A wooden handle on a hand plane is clamped to an iron body by a rod through its middle. Please design the rod; we need 30,000 a year.

Datum is the top of the body's boss. Below it the body is tapped M6, 10.6 mm deep. Above it the handle has a 6.5 mm bore up to a shoulder at 38.5 mm, on which a barrel nut sits. The nut is tapped M6, 13 mm deep from its lower face, and closed at the top. The wood shrinks in dry winters, and the owner must then be able to tighten the nut further. A side push on the handle pulls the rod with 290 N. The bore can get damp.

The pull is small: on the 20 mm² of an M6 thread, 290 N is 14 MPa. Soft C10C wire is enough, and it rolls well.

The length comes from the grips. I take 9 mm in the body, which stops short of the end of the tapped hole, and 8 mm in the nut. With 38.5 mm between, the rod is 55.5 mm long. The nut keeps 5 mm of tapped depth free above the rod's end, so it can follow the wood as it shrinks.

Each end is threaded over 14 mm. That leaves 6 mm of thread below the nut's face for tightening, and with both ends alike the rod can't go in the wrong way up.

The middle stays at the wire's 5.35 mm, the pitch diameter of M6, from which rolling raises the thread to full size; nothing has to be turned down. The ends are chamfered 0.3 mm to start easily, and zinc keeps off rust.

The part in OpenSCAD (millimetres):

```openscad
// Knob rod. z = 0 is its lower end, 9 mm below the top of the body's boss.

$fn = 96;

M6 = 6;
ROD_GRIP = 9;
ROD_THREAD = 14;
ROD_WIRE = 5.35;
NUT_GRIP = 8;
KNOB_NUT = 38.5;
KNOB_ROD_L = ROD_GRIP + KNOB_NUT + NUT_GRIP;

module rod(length, d = M6, edge = 0.3) {
    rotate_extrude()
        polygon([
            [0, 0],
            [d / 2 - edge, 0],
            [d / 2, edge],
            [d / 2, length - edge],
            [d / 2 - edge, length],
            [0, length]
        ]);
}

length = KNOB_ROD_L;

union() {
    translate([0, 0, ROD_THREAD / 2])
        cylinder(d = ROD_WIRE, h = length - ROD_THREAD);
    rod(ROD_THREAD);
    translate([0, 0, length - ROD_THREAD])
        rod(ROD_THREAD);
}
```
